- Closes the battery bay under a toy car, holds six AA cells in, and opens only with a tool. 20,000 a year.
- Datum: x forward from mid-car, y from the centreline, z up from the body's underside.
- The body has a recess 2 mm deep, x -54.5 to 53.5 and y ±31. A 10 mm wide lobe runs on to x 63.5. A 19 mm wide one, under a finger scoop, runs to x -61.5.
- Two slots, x -54.5 to -50.1 and 8.4 mm wide, pass through the 2 mm wall above the recess at y ±17. There is free room above that wall.
- A screw necked to 1.9 mm, with a 2.6 mm thread, enters a boss at x 56.5. It must stay with the door, and its thread has 2.2 mm of free travel along x.
- The cells' undersides lie at z 2.85. They weigh 140 g together.
- Indoor use, opened by adults.

One screw is enough if the other end hooks in. Two 8 mm wide tabs drop through the slots, and the door then slides 2.2 mm rearward, so that they reach 2 mm over the wall with 0.2 mm of play. For that slide, the door's front edges stop about 2.4 mm short of the recess.

The plate is 2 mm thick and fills the recess flush. Its outline follows both lobes, so it also covers the finger scoop. The screw hole is 2.25 mm: wider than the neck and smaller than the thread, so the undone screw stays in the door.

Two ribs, 0.7 mm high, run under the cells and stop 0.15 mm below them, so a cell can sink no further than that. They don't touch the cells: it is the contact springs at the cells' ends that keep them from rattling. The door is injection moulded in ABS, which is tough enough for a part that is handled at every change of cells. The mould's parting steps up under each tab, so the hooks need no slide.

The model, in OpenSCAD:

```openscad
// Battery door. x and y are the brief's; z = 23 (FLOOR) is the body's underside, the brief's z 0.

$fn = 96;

WALL = 2;
FLOOR = 23;
CELL_D = 14.3;
CELL_PITCH = 16;
CELL_Z = 33;
BAY_X = 3 * CELL_PITCH;
REBATE_REAR = -54.5;
REBATE_FRONT = 53.5;
REBATE_Y = 31;
DOOR_PLAY = 0.2;
DOOR_SLIDE = 2.2;
DOOR_SCREW_X = 56.5;
DOOR_TAB_Y = 17;
DOOR_TAB_W = 8;
DOOR_COLLAR = 2.25;
SCOOP = 12;  // a fingertip's room beside the first cell
SCOOP_W = 16;
eps = 0.01;

module disc(d, z0, z1) {
    translate([0, 0, z0]) cylinder(d = d, h = z1 - z0);
}

module slab(x0, x1, y0, y1, z0, z1) {
    translate([x0, y0, z0]) cube([x1 - x0, y1 - y0, z1 - z0]);
}

module rounded_rectangle(w, h, r) {
    offset(r = r) square([w - 2 * r, h - 2 * r], center = true);
}

module slot(w, h) {
    hull()
        for (side = [-1, 1])
            translate([side * (w - h) / 2, 0]) circle(d = h);
}

module rebate(grow = 0) {
    translate([(REBATE_REAR + REBATE_FRONT) / 2, 0])
        rounded_rectangle(REBATE_FRONT - REBATE_REAR + 2 * grow, 2 * (REBATE_Y + grow), 2 + grow);
    translate([DOOR_SCREW_X - 1, 0])
        slot(16 + 2 * grow, 10 + 2 * grow);
    scoop(1.5 + grow);
}

module scoop(grow = 0) {
    translate([-BAY_X, 0])
        rounded_rectangle(2 * (SCOOP + grow), SCOOP_W + 2 * grow, 6 + grow);
}

module tab(rear, top) {
    catch = top + WALL + DOOR_PLAY;
    rotate([90, 0, 0])
        linear_extrude(DOOR_TAB_W, center = true)
            polygon([
                [rear, top - eps],
                [rear, top],
                [rear - 0.05, catch],
                [rear - DOOR_SLIDE, catch],
                [rear - DOOR_SLIDE, catch + 1.5],
                [rear + 1.5, catch + 1.5],
                [rear + 1.8, top],
                [rear + 1.8, top - eps]
            ]);
}

module battery_door() {
    top = FLOOR + WALL;
    rear = REBATE_REAR + DOOR_PLAY;
    difference() {
        union() {
            translate([0, 0, FLOOR])
                linear_extrude(WALL)
                    intersection() {
                        rebate(-DOOR_PLAY);
                        translate([-DOOR_SLIDE, 0]) rebate(-DOOR_PLAY);
                    }
            for (y = [-DOOR_TAB_Y, DOOR_TAB_Y]) {
                translate([0, y, 0]) tab(rear, top);
                slab(-BAY_X + 3, BAY_X - 4, y - 0.6, y + 0.6, top - eps, CELL_Z - CELL_D / 2 - 0.15);
            }
        }
        translate([DOOR_SCREW_X, 0, 0])
            disc(DOOR_COLLAR, FLOOR - eps, top + eps);
    }
}

battery_door();
```
